A spray rack washes solar panels through six nozzle pipes. This part shares the water from one supply hose among six thin hoses, one to each pipe.

- Datum: the middle of the rack. The part lies across it, on two 8 mm thick supports centred 35 mm to each side.
- Supply is 53 L/min at 3 MPa, through a G¾ elbow at one end. The other end should open for flushing.
- Three hoses leave up the slope and three down it. Their G¼ fittings screw into stock weld-on bosses, 19 mm in diameter.
- One pair of hoses serves the left line of pipes, one the middle and one the right. The middle pair must pass outside the rack's cheeks, which reach 42.5 mm from the middle.
- Up to 340 mm of length is free.
- The nozzles are fine, so no rust may form.

Thirty a year.

Rust would block the nozzles, so the part is 304 stainless. A sawn piece of heavy 1 inch pipe, 33.7 x 4.5 mm and 300 mm long, does the job with no block to machine. In its 24.7 mm bore 53 L/min flows at 1.8 m/s, slow enough to share evenly.

The heavy wall is there for the threads. Both ends are tapped G¾, 14 mm deep, one for the elbow and one for a flushing plug. At least 3.6 mm of wall remains there, and 3 MPa stresses it to only 11 MPa.

Six 8 mm holes are drilled in opposite pairs, at −105, 62 and 105 mm. The bosses are welded over them. A middle pair at 0 would send a hose in between the cheeks, so it moves out to 62 mm. There its boss also clears the support and the outer boss.

The part in FreeCAD (millimetres):

```python
"""Rear manifold."""

import FreeCAD as App
import Part
from FreeCAD import Vector

G3_4 = (26.441, 1.814)  # d, pitch
SPRAY_PIPE = (33.7, 4.5)  # d, wall
PLUG_THREAD = 14
WATER_HOLE_D = 8
MANIFOLD_L, MANIFOLD_PORTS = {3: 300, 1: 230}, {3: (-105, 62, 105), 1: (62,)}  # by the number of lines


def rod(d, start, end):
    line = end - start
    return Part.makeCylinder(d / 2, line.Length, start, line)


def round_tube(size, length, start=0):
    d, wall = size
    begin, end = Vector(start, 0, 0), Vector(start + length, 0, 0)
    tube = rod(d, begin, end).cut(rod(d - 2 * wall, begin, end))
    # keep the seam at the side, clear of the water holes
    return tube.rotated(Vector(0, 0, 0), Vector(1, 0, 0), 90)


def manifold_taps(lines):
    return [(x, side) for x in MANIFOLD_PORTS[lines] for side in (-1, 1)]


start = -MANIFOLD_L[3] / 2
length = MANIFOLD_L[3]
taps = manifold_taps(3)

end = start + length
part = round_tube(SPRAY_PIPE, length, start)
part = part.cut([rod(G3_4[0], Vector(x, 0, 0), Vector(x + PLUG_THREAD, 0, 0)) for x in (start, end - PLUG_THREAD)])
part = part.cut([rod(WATER_HOLE_D, Vector(x, 0, 0), Vector(x, 0, side * SPRAY_PIPE[0])) for x, side in taps])

result = part
Part.show(result)
```
